- Carries the bending of a 3 m aircraft wing through its fixed centre section, which ends 675 mm to each side of the middle.
- The removable outer wings each bring a tube of 29.9 mm outside diameter, which slides 250 mm into the section from its end. They come off for every van trip.
- An M5 screw from above locks each tube 465 mm from the middle.
- The upper skin's inner face is 18 mm above the tubes' axis.
- Greatest bending moment: 130 N·m at 3 g, near the body mounts 82 mm from the middle.
- 60 a year.

The sliding tubes settle the form: a round tube that is both beam and socket. Its 30 mm bore gives them 0.1 mm of play. The 33 mm outside diameter stays more than 1 mm below the upper skin.

Drawn 7075-T6 tube is sawn to 1,349 mm, half a millimetre short of the wing's end at each side, so that the ends never hold the joint open. The bore is reamed where the outer tubes slide.

With a 1.5 mm wall the section modulus is 1,118 mm³. At 130 N·m the stress is 116 MPa against a yield of about 500 MPa.

A 5.5 mm hole for each locking screw goes through the upper wall only. The lower wall stays whole.

The model, in CadQuery:

```python
"""Main spar."""

import cadquery as cq

CLEARANCE = {3: 3.4, 4: 4.5, 5: 5.5, 6: 6.6}
SPLIT_Y = 675
SPAR_D = 33
SPAR_WALL = 1.5
LOCK_Y = 465

spar = (
    cq.Workplane("XZ")
    .circle(SPAR_D / 2)
    .circle(SPAR_D / 2 - SPAR_WALL)
    .extrude(SPLIT_Y - 0.5, both=True)
    .copyWorkplane(cq.Workplane("XY", origin=(0, 0, SPAR_D / 2)))
    .pushPoints([(0, LOCK_Y), (0, -LOCK_Y)])
    .hole(CLEARANCE[5], 6)
)

result = spar
```
